Design the plate that holds one wheel's gearbox in the side of a robot frame and joins the frame across the gap cut for it. Four per robot, 80 a year.

Datum: the wheel axis at the frame's outer face. The frame is 60 mm high. Its members end 30 mm to either side of the axis, and each has two slots 6.2 mm wide, 15 mm above and below it. They take M6 nuts 14 mm long.

The gearbox is 52 mm across and its face lies flush with the frame. It has a pilot 32 mm across and 3 mm high, and four M5 threads, 8 mm deep, on a 40 mm circle at 45 degrees. The wheel hub's flange turns 20 mm outside the frame.

The wheel brings 90 N upward at 53 mm from the gearbox face, and 32 N of side thrust at the floor, 50 mm below the axis.

The two loads add up to 90 x 0.053 + 32 x 0.05 = 6.4 N m, which twists the plate between gearbox and members. Half goes each way. On a section of 58 x 4 mm that is about 10 MPa in shear, so 4 mm of 6061 aluminium is ample. It also buries the 3 mm pilot.

The blank, 108 x 58 mm, is laser-cut. The 32.1 mm bore and all eight holes are then machined in one set-up, because together they place the axle. The frame holes are 6.2 mm, as wide as the slots, so the M6 screws fix the axle's height with little play. They stand 43 mm to either side of the axis, where the whole 14 mm nut lies inside the member.

Anodising protects the face, which stays in view.

The part in CadQuery (millimetres):

```python
"""Drive plate."""

import cadquery as cq

CLEAR = {2.5: 2.7, 3: 3.4, 4: 4.5, 5: 5.5, 6: 6.6}
SLOT_PITCH = 30
SLOT = [(3.1, 0), (3.1, 2.5), (8, 2.5), (8, 5.5), (4, 9.5)]  # half a T-slot: across, deep
SLOT_LEVELS = (-SLOT_PITCH / 2, SLOT_PITCH / 2)
DRIVE_PLATE, DRIVE_PLATE_R = (108, 58, 4), 3
DRIVE_PLATE_SCREWS = [(s * 43, z) for s in (-1, 1) for z in SLOT_LEVELS]
DRIVE_PLATE_HOLE = 2 * SLOT[0][0]  # as close as the slot, so that the screws set the axle's height
GEARBOX_PILOT = (32, 3)
GEARBOX_CIRCLE = 40
DRIVE_PLATE_BORE = GEARBOX_PILOT[0] + 0.1


def make_drive_plate():
    return (
        cq.Workplane("XY")
        .box(*DRIVE_PLATE, centered=(True, True, False))
        .edges("|Z")
        .fillet(DRIVE_PLATE_R)
        .faces(">Z")
        .workplane(origin=(0, 0, 0))
        .hole(DRIVE_PLATE_BORE)  # the gearbox's pilot
        .pushPoints(DRIVE_PLATE_SCREWS)
        .hole(DRIVE_PLATE_HOLE)
        .polarArray(GEARBOX_CIRCLE / 2, 45, 360, 4)
        .hole(CLEAR[5])
    )


result = make_drive_plate()
```
